- Forms one lower edge of a rover's body and ties the ends of three cross members together.
- Datum: outer face of the front cross member; x runs to the rear.
- Cross members: 40 x 40 mm, butting against the inner side at x = 20, 510 and 1,090, each with an M8 thread, 24 mm deep, in the middle of its end.
- Front and rear walls stand at x = 0 and x = 1,110, and must lie flat.
- Floor sheet, 3 mm, comes up from below, and a 30 mm angle that holds the hood's edge lies on top. Both are held at x = 90, 400, 710 and 1,020, on the part's middle line.
- The outer side is covered by the hood, so nothing may stand out.
- Two a year, put together by hand with some misfit in the large sheets.

Sheets this long never match hole for hole. A 40 x 40 slot profile lets the nuts for floor and hood angle slide to where the holes are, and needs no threads of its own. It is bought in 6063, sawn to 1,110 mm and anodised, and its height matches the cross members.

Three M8 screws pass through it into the cross members. A head on the slot's lips would bend them and stand in the hood's way. So a 17 mm counterbore goes through the lips, 13.2 mm deep, 1 mm below the slot's bottom. A 16 mm washer then bears on the solid core and the 8 mm head ends below the surface. From there a 9 mm hole runs through. A 50 mm screw has 21.6 mm left for the thread.

The counterbores are milled and the holes drilled in a jig.

CAD program (CadQuery, mm):

```python
"""Side rail. Its front end, the datum, lies at x = -470 here, so 470 is to be added to each x; the outer side looks to -y."""

import cadquery as cq

PITCH = {2: 0.4, 2.5: 0.45, 3: 0.5, 4: 0.7, 5: 0.8, 6: 1, 8: 1.25, 10: 1.5, 12: 1.75}
CLEAR = {2: 2.4, 2.5: 2.9, 3: 3.4, 4: 4.5, 5: 5.5, 6: 6.6, 8: 9, 10: 11, 12: 13.5}
CELL, SLOT, SLOT_LIP, SLOT_DEEP = 40, 8, 4.5, 12.2  # slot 8 profile
CORE_SEAT = (17, SLOT_DEEP + 1)  # counterbore through the lips, down to the solid core
CROSS_X = (-450, 40, 620)
FRONT_X = CROSS_X[0] - CELL / 2
REAR_X = CROSS_X[2] + CELL / 2

GROOVE = [(SLOT / 2, 0), (SLOT / 2, SLOT_LIP), (10.2, SLOT_LIP), (10.2, 7.3), (5.2, SLOT_DEEP)]


def profile(length):
    """A length of profile from the front end on. Its core takes a screw of a fifth of a cell."""
    half, screw = CELL / 2, CELL // 5
    front = cq.Workplane("YZ", origin=(FRONT_X, 0, 0))
    void = 7.6 - 2.2
    pitch = CELL - 2.2 - 7.6
    body = (
        front.rect(CELL, CELL)
        .extrude(length)
        .edges("|X")
        .fillet(3)
        .rarray(pitch, pitch, 2, 2)
        .rect(void, void)
        .moveTo(0, 0)
        .circle(round(screw - PITCH[screw], 1) / 2)
        .cutThruAll()
    )
    section = [(-u, deep - half) for u, deep in GROOVE] + [(u, deep - half) for u, deep in GROOVE[::-1]]
    groove = front.polyline(section).close().extrude(length)
    for k in range(4):
        body = body.cut(groove.rotate((0, 0, 0), (1, 0, 0), 90 * k))
    return body


rail = (
    profile(REAR_X - FRONT_X)
    .copyWorkplane(cq.Workplane("XZ", origin=(0, -CELL / 2, 0)))
    .pushPoints([(x, 0) for x in CROSS_X])
    .cboreHole(CLEAR[8], *CORE_SEAT)
)

result = rail
```
